A robot's wheel hub is drawn onto a 14 mm shaft by one M5 screw in the shaft's end. The shaft stops 10 mm inside the hub, so something must bridge the hole and pass the screw's pull to the hub's flat outer face.

From the axis, the bore's edge is at 7 mm and the keyway reaches 9.3 mm. The flat face goes on to 46 mm. On top comes a serrated lock washer, 10 mm outside and 0.5 thick, then a button head 2.8 mm high. A cover stands 9 mm from the hub's face and must stay clear. The screw is tightened to 1.5 kN, far above the 90 N with which a skidding wheel pulls. It is undone whenever a wheel is changed. Indoors; 600 a year.

A flat ring does this job, and laser-cut sheet is the cheapest way to it at 600 a year.

The outside diameter is 24 mm. That takes it 2.7 mm past the keyway's end and 5 mm past the bore, so it bears on the hub all round. The 5.5 mm hole is the normal clearance for M5.

Thickness follows from bending over the open bore. The pull comes in at about 4 mm radius and is carried at 7 mm: 1,500 N x 3 mm / 2π = 716 N mm. The ring's section, 9.25 x 2 mm, has a modulus of 6.2 mm³, so the stress is about 116 MPa, within what DC01 takes. With lock washer and head the stack is 5.3 mm high, which leaves 3.7 mm to the cover. Blackening is enough protection indoors.

The model, in OpenSCAD:

```openscad
// Hub washer.

$fn = 96;

CLEAR_5 = 5.5;  // ISO 273 clearance hole
SHEET_T = 2;
SHAFT_D = 14;

d = SHAFT_D + 10;
hole = CLEAR_5;
t = SHEET_T;
eps = 0.01;

module disc(d, z0, z1) {
    translate([0, 0, z0])
        cylinder(d = d, h = z1 - z0);
}

difference() {
    disc(d, 0, t);
    disc(hole, -eps, t + eps);
}
```
